The fixed housing of a 40 mm server fan guides the air and carries the motor. Depths run from the outlet face; angles run anticlockwise from the right, seen from there.

- Outside 40 x 40 x 28 mm; four M3 through screws on a 32 mm square, 500 N clamp each.
- Blades: tip radius 18.55, depth 8.7 to 22.5, clockwise; air leaves them swirling about 45°.
- Brass bearing tube on the axis, from depth 2.4: 9.4 across, with a groove 1 wide, 1 from its end.
- Circuit board: top at depth 5.5, 0.8 thick. Its 1.6 hole at radius 6.8, 300°, must fix the stator's angle.
- A 4.5 clip slides 3.5 sideways onto the shaft at depth 1.9 to 2.4, from the outlet side.
- Four 1.0 wires leave the board near 235° and exit at the front left, held against a tug.
- Thumb push: 100 N at radius 10.
- -10 to 60 °C, UL 94 V-0; 500,000 a year.

Duct, motor seat and screw posts must share one axis with the tube, so the frame is one injection moulding in PBT-GF30 V0 round that tube. Plastic fills the tube's groove and holds it endways.

The duct's radius grows from 18.99 at the vanes to 19.2 at the inlet. This is draft, and it keeps the tip gap between 0.45 and 0.59. Nine vanes slant to meet the swirl and straighten toward the outlet. They don't overlap along the axis, so the mould shuts off between them. One is only 3 deep, and the wires pass under it.

A well 13 across gives the clip room to slide. A tapered peg enters the board's hole. In the wire window a tongue leaves 0.85 for the 1.0 wires.

Four slides form the sides. Pockets between 2.5 flanges and a 3 belt avoid thick corners. The front right post is notched 3.5 deep, leaving its back to carry the bolt.

The model, in FreeCAD:

```python
"""Frame."""

import FreeCAD as App
import Part
from FreeCAD import Vector
from math import cos, radians, sin, tan

DRAFT = 1
SLOPE, BORE_SLOPE = tan(radians(DRAFT)), tan(radians(0.6))
SIZE, HEIGHT, CORNER_R, EDGE_BREAK = 40, 28, 3.5, 0.25
HOLE_PITCH, HOLE_D, HOLE_MOUTH_D = 32, 3.5, 3.7  # standard 40 mm fan mounting; the draft opens the holes toward both faces
DUCT_R, BARREL_R, POST_R, POST_X = 19.2, 20.8, 2.8, 15.3
LIP_R, NOTCH_DEEP, NOTCH_R = 0.5, 3.5, 1.5  # the inlet's rounded lip, and the back of the open corner's notch
FLANGE, FLANGE_STEP, BELT_TOP, BELT_BOTTOM, FOOT = 2.5, 0.15, 12.5, 15.5, 4.5
GROOVE_Y, GROOVE_W, GROOVE_DEEP, GROOVE_R, CHEEK = 12, 4, 2.5, 0.4, 6
LEDGE_X, LEDGE_DEPTH, LEDGE_T, REBATE_W = 10, 15, 1, 1.2  # beside the lead's groove
WINDOW_X, WINDOW_W, WINDOW_TOP, WINDOW_H, WINDOW_REACH = -10.5, 5.2, 1.8, 3.8, 6.5
TONGUE_L, TONGUE_T, TONGUE_GAP = 4, 1.5, 0.85  # strain relief: it pinches the four wires against the window's top
MARK_AT, MARK_D, MARK_PIP_D, MARK_DEEP = (11, -17.8), 2.2, 1, 0.15  # ejector marks
BASE_R, BASE_T, SKIRT_T, SKIRT_H = 12, 1.5, 1, 4
WELL_D, WELL_DEEP, BOSS_D, BOSS_END_D, BOSS_H = 13, 2.4, 16.8, 13, 5.3  # room for the clip and its tool, and the tube's boss
PEG_AT = 6.8
PEG_ANGLE = 290
PEG_D = 1.4
VANES, VANE_FIRST, VANE_DEPTH = 9, 32.5, 7.5
VANE_LINE = [(11.5, -1, 1), (15.5, 7.5, 1), (19.6, 19, 1)]  # radius, angle, share of the width
VANE_ROWS = [(0, 0, 1.1), (-2.5, 3.5, 1.2), (-5, 9, 1.35), (-8, 18, 1.5)]  # z, turn, width
LEAD_VANE, LEAD_VANE_DEPTH = 5, 3  # the wires pass under this vane
TUBE_D = 8.6
TUBE_HEAD_D, TUBE_HEAD_L, TUBE_GROOVE_AT, TUBE_GROOVE_W = 9.4, 8.8, 1, 1
STATOR_TURN = 10
COLLAR_H = 4.9
BOARD_T = 0.8
TUBE_TOP = HEIGHT - WELL_DEEP
CORE_TOP = TUBE_TOP - TUBE_HEAD_L
BOARD_Z = CORE_TOP + COLLAR_H + BOARD_T

ORIGIN = Vector(0, 0, 0)
X, Y, Z = Vector(1, 0, 0), Vector(0, 1, 0), Vector(0, 0, 1)


def polar(r, angle):
    return r * cos(radians(angle)), r * sin(radians(angle))


def polygon(points):
    return Part.Face(Part.makePolygon(points + points[:1]))


def turned(*profile):
    """A solid of revolution about Z from (radius, z) points."""
    return polygon([Vector(r, 0, z) for r, z in profile]).revolve(ORIGIN, Z, 360)


def rim(shape, r, z):
    """The circular edge of a turned solid at (radius, z)."""
    start = Vector(r, 0, z)
    return [e for e in shape.Edges if all(v.Point.isEqual(start, 1e-6) for v in e.Vertexes)]


def rounded(prism, axis, radius):
    """A prism with its edges along an axis filleted."""
    edges = [e for e in prism.Edges if e.tangentAt(e.FirstParameter).cross(axis).Length < 1e-6]
    return prism.makeFillet(radius, edges)


def relief(x0, x1, top, bottom, post=None):
    """What a slide takes out of the front between two depths. It leaves the barrel, and a "round" or "full" corner post."""
    hole = HOLE_PITCH / 2
    low, through = -HEIGHT - 1, Vector(0, 0, HEIGHT + 2)
    reach = SIZE / 2 - GROOVE_Y + 1
    inset = reach * SLOPE
    shape = Part.makeWedge(
        x0, -SIZE / 2, -bottom, -bottom + inset, x0 + inset,
        x1, -SIZE / 2 + reach, -top, -top - inset, x1 - inset,
    )
    shape = shape.cut(Part.makeCylinder(BARREL_R, HEIGHT + 2, Vector(0, 0, low)))
    if post:
        left, right = Vector(hole - POST_R, -hole, low), Vector(hole + POST_R, -hole, low)
        nose = Part.Arc(left, Vector(hole, -hole - POST_R, low), right).toShape()
        back = Part.makePolygon([
            right, Vector(SIZE, -hole, low), Vector(SIZE, 0, low), Vector(hole - POST_R, 0, low), left
        ])
        shape = shape.cut(Part.Face(Part.Wire([nose] + back.Edges)).extrude(through))
    if post == "full":
        corner = polygon([
            Vector(POST_X, -SIZE / 2, low),
            Vector(SIZE, -SIZE / 2, low),
            Vector(SIZE, -hole, low),
            Vector(hole - POST_R + 0.2, -hole - 0.8, low),
        ])
        shape = shape.cut(corner.extrude(through))
    return shape


def frame_block():
    """The outside of the frame, with all that its four slides form."""
    side, bottom = SIZE / 2, HEIGHT - FLANGE
    corner = relief(0, HOLE_PITCH / 2, FLANGE, BELT_TOP, "full").fuse(
        relief(0, HOLE_PITCH / 2, BELT_BOTTOM, bottom, "full")
    )

    # opens the front right corner; the back of its post stays, and carries a through bolt
    notch_top, notch_bottom, flare = -BELT_BOTTOM, FOOT - HEIGHT, NOTCH_DEEP * SLOPE
    notch = polygon([
        Vector(0, -side - NOTCH_DEEP, notch_bottom - flare),
        Vector(0, -side + NOTCH_DEEP, notch_bottom + flare),
        Vector(0, -side + NOTCH_DEEP, notch_top - flare),
        Vector(0, -side - NOTCH_DEEP, notch_top + flare),
    ]).extrude(Vector(side + 1, 0, 0))
    notch = rounded(notch, X, NOTCH_R).common(relief(HOLE_PITCH / 2 - POST_R - 1, side + 1, FLANGE, bottom))

    lead_groove = (
        relief(0, HOLE_PITCH / 2, -1, LEDGE_DEPTH, "full")
        .fuse(relief(LEDGE_X, HOLE_PITCH / 2, LEDGE_DEPTH - 1, HEIGHT + 1, "full"))
        .fuse(relief(LEDGE_X - REBATE_W, side + 1, LEDGE_DEPTH + LEDGE_T, bottom, "round"))
    )

    block = rounded(Part.makeBox(SIZE, SIZE, HEIGHT, Vector(-side, -side, -HEIGHT)), Z, CORNER_R)
    top = max(block.Faces, key=lambda face: face.CenterOfMass.z)
    block = block.makeChamfer(EDGE_BREAK, top.Edges)
    grooves = [
        rounded(
            Part.makeBox(2 * GROOVE_DEEP, GROOVE_W, HEIGHT, Vector(x - GROOVE_DEEP, y - GROOVE_W / 2, -HEIGHT)),
            Z,
            GROOVE_R,
        )
        for x in (-side, side)
        for y in (-GROOVE_Y, GROOVE_Y)
    ]
    # the sides follow the barrel below their cheeks
    barrel = Part.makeCylinder(BARREL_R, HEIGHT, Vector(0, 0, -HEIGHT))
    flank_w = 2 * GROOVE_Y - GROOVE_W + 1
    flanks = Part.makeBox(SIZE + 2, flank_w, bottom - CHEEK, Vector(-side - 1, -flank_w / 2, -bottom)).cut(barrel)
    # the outlet flange stands a little proud of front and back
    step = polygon([
        Vector(-LEDGE_X, -side, -FLANGE),
        Vector(-LEDGE_X, -side, -BELT_TOP),
        Vector(-LEDGE_X, FLANGE_STEP - side, -FLANGE),
    ]).extrude(Vector(2 * LEDGE_X, 0, 0))
    # the wires are threaded below the tongue, and slid round its tip into the gap
    tongue = Part.makeBox(
        2 * TONGUE_L, WINDOW_REACH, TONGUE_T,
        Vector(WINDOW_X + WINDOW_W / 2 - TONGUE_L, -side, -WINDOW_TOP - TONGUE_GAP - TONGUE_T),
    )
    window = Part.makeBox(
        WINDOW_W, WINDOW_REACH, WINDOW_H, Vector(WINDOW_X - WINDOW_W / 2, -side, -WINDOW_TOP - WINDOW_H)
    )
    window = rounded(window, Y, 0.3).cut(rounded(tongue, Y, 0.4))
    return (
        block.cut(grooves)
        .cut(flanks)
        .cut(step)
        .cut(step.mirror(ORIGIN, Y))
        .cut(corner)
        .cut(notch)
        .cut(corner.rotated(ORIGIN, Z, 180))  # pockets at the back
        .cut(corner.mirror(ORIGIN, Y))
        .cut(lead_groove.mirror(ORIGIN, X))
        .cut(window)
    )


def band(line, z, turn, width):
    """The outline at height z of a vane that follows a line, turned about Z."""

    def at(k, edge):
        r, angle, share = line[k]
        return Vector(*polar(r, angle + turn + edge * share * width / 2 / radians(r)), z)

    arcs = [
        Part.Arc(at(0, -1), at(1, -1), at(2, -1)),
        Part.Arc(at(2, -1), at(2, 0), at(2, 1)),
        Part.Arc(at(2, 1), at(1, 1), at(0, 1)),
        Part.Arc(at(0, 1), at(0, 0), at(0, -1)),
    ]
    return Part.Wire([arc.toShape() for arc in arcs])


def foil(line, rows):
    return Part.makeLoft([band(line, z, turn, width) for z, turn, width in rows], True, False, False, 8)


def round_the_duct(shape):
    """A copy at each vane, trimmed to the vanes' sloping leading edge."""
    inner, outer = BASE_R - SKIRT_T, BARREL_R
    deep = shape.common(
        turned((inner, 1), (inner, -SKIRT_H), (BASE_R + 0.5, -SKIRT_H), (DUCT_R - 1, -VANE_DEPTH), (outer, -VANE_DEPTH), (outer, 1))
    )
    shallow = shape.common(turned((0, 1), (0, -LEAD_VANE_DEPTH), (outer, -LEAD_VANE_DEPTH), (outer, 1)))
    return [
        (shallow if k == LEAD_VANE else deep).rotated(ORIGIN, Z, VANE_FIRST + k * 360 / VANES)
        for k in range(VANES)
    ]


vanes = round_the_duct(foil(VANE_LINE, VANE_ROWS))
throat = DUCT_R - (HEIGHT - VANE_DEPTH) * BORE_SLOPE
hole = turned((0, 0), (HOLE_MOUTH_D / 2, 0), (HOLE_D / 2, -HEIGHT / 2), (HOLE_MOUTH_D / 2, -HEIGHT), (0, -HEIGHT))
holes = [
    hole.translated(Vector(x, y, 0))
    for x in (-HOLE_PITCH / 2, HOLE_PITCH / 2)
    for y in (-HOLE_PITCH / 2, HOLE_PITCH / 2)
]
duct = turned((0, 0), (throat, 0), (throat, -VANE_DEPTH), (DUCT_R, -HEIGHT), (SIZE, -HEIGHT), (0, -HEIGHT - 1))
duct = duct.makeFillet(LIP_R, rim(duct, DUCT_R, -HEIGHT))

# the boss is moulded round the tube's head, and fills its groove
groove_top = -WELL_DEEP - TUBE_GROOVE_AT
groove_bottom = groove_top - TUBE_GROOVE_W
peg_h = TUBE_TOP - 1 - BOARD_Z + BOARD_T
peg = turned((0, 0), (PEG_D / 2 + 0.05, 0), (PEG_D / 2 - 0.05, -peg_h), (0, -peg_h)).translated(
    Vector(*polar(PEG_AT, STATOR_TURN + PEG_ANGLE), -WELL_DEEP - 1)
)
base = turned(
    (WELL_D / 2, 0), (BASE_R, 0), (BASE_R, -SKIRT_H), (BASE_R - SKIRT_T + 0.1, -SKIRT_H),
    (BASE_R - SKIRT_T, -BASE_T), (BOSS_D / 2, -BASE_T), (BOSS_END_D / 2, -BOSS_H),
    (TUBE_HEAD_D / 2, -BOSS_H), (TUBE_HEAD_D / 2, groove_bottom), (TUBE_D / 2, groove_bottom),
    (TUBE_D / 2, groove_top), (TUBE_HEAD_D / 2, groove_top), (TUBE_HEAD_D / 2, -WELL_DEEP),
    (WELL_D / 2, -WELL_DEEP),
)
base = base.makeFillet(BASE_T / 3, rim(base, BASE_R - SKIRT_T, -BASE_T) + rim(base, BOSS_D / 2, -BASE_T)).fuse(peg)

marks = [
    Part.makeCylinder(MARK_D / 2, MARK_DEEP, Vector(x, y, -MARK_DEEP)).cut(
        Part.makeCylinder(MARK_PIP_D / 2, MARK_DEEP, Vector(x, y, -MARK_DEEP))
    )
    for x, y in (MARK_AT, (-MARK_AT[0], -MARK_AT[1]))
]

frame = frame_block().cut(duct).cut(holes).cut(marks).fuse(base)
for vane in vanes:
    frame = frame.fuse(vane)

result = frame.removeSplitter()
Part.show(result)
```
